Design the flexible sleeve that protects a 3.0 mm fibre cable where it leaves its plug. Technicians also push the plug home by it. Distances run from the rear face of the plug's flange, which is 6.6 mm across.

- A post of 4.8 mm is bare from 0 to 0.7 mm.
- A crimped metal ring follows: 5.58 mm outside to 5.1 mm, tapering to 3.52 mm at 6.1 mm and ending at 8.2 mm.
- The sleeve slides on from the cable's side, last of all, and must hold without glue.
- It may be at most 46 mm long, to get past the rack's cable guides.
- The cable should not bend tighter than 30 mm radius. Say how far the sleeve achieves this.
- Indoor use up to 60 °C; 400,000 a year.

Holding comes first. The seat is 5.28 mm across, so it stretches 0.3 mm over the ring. Ahead of it, a ramped lip of 4.8 mm bore drops into the 0.7 mm gap and catches in front of the ring. The front end, 6.4 mm across, bears on the flange when the plug is pushed home.

Guiding a right angle at 30 mm radius takes 47 mm of curve, more than the 46 mm allowed. I settle on 35.3 mm, tapering to 4.3 mm at the tip. Ten pairs of slots, 0.8 mm wide, start beyond the ring, each pair a quarter turn from the last, so that it bends in every direction. They leave webs 1.2 mm wide. The slotted 26 mm is long enough for about 50 degrees at 30 mm radius, but it does not hold the cable to that radius. The slots that face any one way are 5.6 mm apart, and shut only at about 21 mm radius near the ring and 15 mm at the tip. Until then only the soft webs and the cable itself resist, so even a modest side pull will bend the cable tighter than 30 mm. The slots must therefore be narrowed to 0.4 mm before the mould is cut. They then shut at about 43 mm radius near the ring and 31 mm at the tip, after some 43 degrees in all. A hard pull can still squeeze the soft sleeve into a tighter bend, and for a sharper turn the rack must lead the cable on round a guide of at least 30 mm radius.

It is moulded in TPE. Split halves form the slots round a stepped core pin, and a bush strips the soft lip off the pin.

CAD program (CadQuery, mm):

```python
"""Boot."""

import cadquery as cq

PLAY = 0.1
BEVEL = 0.3
FILLET = 0.2
SQUEEZE = 0.3  # of the soft pieces on their seats
CABLE_D = 3
POST_D = 4.8
RING_WALL = 0.41
RING_BITE = 0.04
RING_GAP = 0.7
BOOT_D, BOOT_TIP_D, BOOT_L, BOOT_STRAIGHT = 6.4, 4.3, 35.3, 5.1
SLOTS, SLOT_AT, SLOT_PITCH, SLOT_W, SLOT_WEB = 10, 8.8, 2.8, 0.8, 1.2


def boot_bore():
    """The boot's inside as (r, z): a ramped lip that drops in ahead of the crimp ring, a seat that stretches over it, and the cable's guide."""
    lip, seat, cable = POST_D / 2, (POST_D - RING_BITE - SQUEEZE) / 2 + RING_WALL, (CABLE_D + PLAY) / 2
    return [(lip + FILLET, 0), (lip, FILLET), (lip, RING_GAP - BEVEL), (seat, RING_GAP), (seat, BOOT_STRAIGHT), (cable, SLOT_AT - SLOT_W / 2 - PLAY), (cable, BOOT_L)]


boot = (
    cq.Workplane("XZ")
    .polyline([(BOOT_D / 2, 0), (BOOT_D / 2, BOOT_STRAIGHT), (BOOT_TIP_D / 2, BOOT_L), *boot_bore()[::-1]])
    .close()
    .revolve(360, (0, 0, 0), (0, 1, 0))
)
# Pairs of slots, each a quarter turn from the last
for i in range(SLOTS):
    slots = (
        cq.Workplane("XZ" if i % 2 else "YZ", origin=(0, 0, SLOT_AT + i * SLOT_PITCH))
        .rarray(BOOT_D + SLOT_WEB, 1, 2, 1)
        .slot2D(BOOT_D, SLOT_W)
        .extrude(BOOT_D, both=True)
    )
    boot = boot.cut(slots)

result = boot
```
